The lower half of a motor controller's case is screwed to the motor's side. Datum: the plane of the motor's flat pad, at the power board's middle; y is up, z outward.
- Motor: M3 threads at x = ±11, y = 12 and 24.5. Four leads come through at y = 6.7, in a window 13 wide. An encoder cable comes at y = 21.8, in a bush with a 9.2 neck and 12 flange.
- Power board, 34.6 x 57.6: underside at z = 5.4, M2.5 screws at (±13.3, 4.5) and (0, -24.3). Two zones of 7.5 x 22 at x = ±12.6, y = -13 shed about 1 W each through 3 mm pads that want a fifth of squeeze.
- Lid: meets at z = 17.2, M2.5 screws at x = ±17.3, y = ±29.
- Three 3.6 mm square keys on the +x side, at y = -20, -12 and -4, z = 15.1.

Dry indoor use; 6,000 a year.

The case has to carry heat to the motor's casting as well as enclose, so it is die-cast in A380 and painted black.

The floor is 3 mm thick. Up to the board that leaves 2.4 mm, which squeezes the 3 mm pads by a fifth. Three cast posts set this height and take the M2.5 threads.

Outside it is 41 x 64 mm at the rim, with 2.2 mm walls, and draws in to 34 x 60 mm at the motor. The corners thicken round the lid screws.

The key openings are notches, 4.6 mm wide, open to the rim. The die's core forms them as it draws, so no side slide is needed; the lid closes them. Their flanks lean 3 degrees, where the die halves shut on each other.

The lead window is 16 x 7 mm, wider than the motor's, so no lead rubs on its edge. The M3 screws are countersunk into the floor, under the board.

The model, in FreeCAD:

```python
"""Controller body."""

import math
import FreeCAD as App
import Part
from FreeCAD import Vector

bell_top = 108.5
lead_z = 46.5
lead_window = 13
encoder_window_z = 61.6
box_w = 41
box_h = 64
box_z = 148.3
neck_w = 34
neck_h = 60
neck_z = 2.8
seam_z = 17.2
box_wall = 2.2
lid_screw_x = 17.3
lid_screw_y = 29
box_floor = 3
power_z = 5.4
posts = [(-13.3, 4.5), (13.3, 4.5), (0, -24.3)]
box_screws = [(x, y) for x in (-11, 11) for y in (12, 24.5)]
key_y, key_pitch, key_w, key_z = -12, 8, 3.6, 15.1
lead_y, encoder_y = (bell_top + z - box_z for z in (lead_z, encoder_window_z))
lid_screws = [(x, y) for y in (-lid_screw_y, lid_screw_y) for x in (-lid_screw_x, lid_screw_x)]
THREADS = {2.5: (0.45, 2.05)}  # pitch, tap drill


def drill(piece, spots, z, d, depth, drilled=0, lead=0):
    """Cuts like holes down from z. drilled: depth of the tap drill; lead: the 45 degree chamfer at the mouth."""
    tools = []
    for x, y in spots:
        tools.append(Part.makeCylinder(d / 2, depth, Vector(x, y, z - depth)))
        if drilled > depth:
            tools.append(Part.makeCylinder(THREADS[d][1] / 2, drilled, Vector(x, y, z - drilled)))
        if lead:
            tools.append(Part.makeCone(d / 2, d / 2 + lead, lead, Vector(x, y, z - lead)))
    return piece.cut(tools)


def peg(x, y, z, d, h, draft=2.5):
    """A drafted boss: d across at its spot, narrowing upward."""
    return Part.makeCone(d / 2, d / 2 - h * math.tan(math.radians(draft)), h, Vector(x, y, z))


def outline(corner, z, x=0, y=0):
    """A closed wire from the arcs of its +x +y corner, mirrored to all four and joined by lines.

    corner runs counterclockwise: end, middle, end, middle, end and so on.
    """
    corners = []
    for sx, sy in ((1, 1), (-1, 1), (-1, -1), (1, -1)):
        points = [Vector(x + sx * p.x, y + sy * p.y, z) for p in corner]
        corners.append(points if sx * sy > 0 else points[::-1])
    edges = []
    for i, points in enumerate(corners):
        for k in range(0, len(points) - 2, 2):
            edges.append(Part.Arc(*points[k:k + 3]).toShape())
        edges.append(Part.LineSegment(points[-1], corners[(i + 1) % 4][0]).toShape())
    return Part.Wire(edges)


def rounded_rectangle(w, h, r, z, x=0, y=0):
    cx, cy, m = w / 2 - r, h / 2 - r, r * math.sqrt(0.5)
    return outline([Vector(cx + r, cy), Vector(cx + m, cy + m), Vector(cx, cy + r)], z, x, y)


def room_outline(inset, z):
    """The inside of the walls, which goes round the lid screws' columns."""
    hx, hy = box_w / 2 - box_wall - inset, box_h / 2 - box_wall - inset
    column, r = 3.2 + inset, 1.6 - inset
    screw = Vector(lid_screw_x, lid_screw_y, 0)
    # centres of the fillets between the column and the two walls
    cx, cy = hx - r, hy - r
    side = Vector(cx, lid_screw_y - math.sqrt((column + r) ** 2 - (lid_screw_x - cx) ** 2), 0)
    end = Vector(lid_screw_x - math.sqrt((column + r) ** 2 - (lid_screw_y - cy) ** 2), cy, 0)
    to_side = (side - screw) * (1 / (column + r))
    to_end = (end - screw) * (1 / (column + r))

    def middle(centre, radius, a, b):
        direction = a + b
        return centre + direction * (radius / direction.Length)

    return outline([
        side + Vector(r, 0, 0),
        middle(side, r, Vector(1, 0, 0), to_side * -1),
        screw + to_side * column,
        middle(screw, column, to_side, to_end),
        screw + to_end * column,
        middle(end, r, to_end * -1, Vector(0, 1, 0)),
        end + Vector(0, r, 0),
    ], z)


box_draft, box_corner = 1.3, 2


def key_notches():
    """What the controller's wall loses for the three keys."""
    depth = seam_z - key_z + key_w / 2 + 0.3
    notches = []
    for k in (-1, 0, 1):
        x, y = box_w / 2 - 1, key_y + k * key_pitch
        wires = []
        for z, inset in ((seam_z - depth, depth * math.tan(math.radians(3))), (seam_z, 0)):
            a, b = 5 / 2 - inset, (key_w + 1) / 2 - inset
            wires.append(Part.makePolygon([Vector(x + i * a, y + j * b, z)
                                           for i, j in ((-1, -1), (1, -1), (1, 1), (-1, 1), (-1, -1))]))
        notches.append(Part.makeLoft(wires, True, True))
    return notches


def cast_controller_body():
    narrow = 2 * (seam_z - neck_z) * math.tan(math.radians(box_draft))
    body = Part.makeLoft([
        rounded_rectangle(neck_w, neck_h, box_corner, 0),
        rounded_rectangle(box_w - narrow, box_h - narrow, box_corner - narrow / 2, neck_z),
        rounded_rectangle(box_w, box_h, box_corner, seam_z),
    ], True, True)

    inset = (seam_z - box_floor) * math.tan(math.radians(2.5))
    room = Part.makeLoft([room_outline(inset, box_floor), room_outline(0, seam_z)], True, True)
    floor_edges = [e for e in room.Edges if all(abs(v.Z - box_floor) < 0.001 for v in e.Vertexes)]
    room = room.makeFillet(0.8, floor_edges)
    body = body.cut(room)

    body = body.fuse([peg(x, y, box_floor, 6, power_z - box_floor, 6) for x, y in posts]).removeSplitter()

    # windows for the phase leads and the encoder cable
    inset = box_floor * math.tan(math.radians(5))
    lead_opening = Part.makeLoft([
        rounded_rectangle(lead_window + 3 - 2 * inset, 7 - 2 * inset, 2 - inset, 0, 0, lead_y),
        rounded_rectangle(lead_window + 3, 7, 2, box_floor, 0, lead_y),
    ], True, True)
    encoder_opening = Part.makeCone(4.8 - inset, 4.8, box_floor, Vector(0, encoder_y, 0))
    return body.cut([lead_opening, encoder_opening] + key_notches())


body = cast_controller_body()
body = drill(body, lid_screws, seam_z, 2.5, 8, drilled=8 + 2.5 * THREADS[2.5][0])
body = drill(body, posts, power_z, 2.5, power_z)
body = drill(body, box_screws, box_floor, 3.4, box_floor, lead=1.25)

result = body.removeSplitter()
Part.show(result)
```
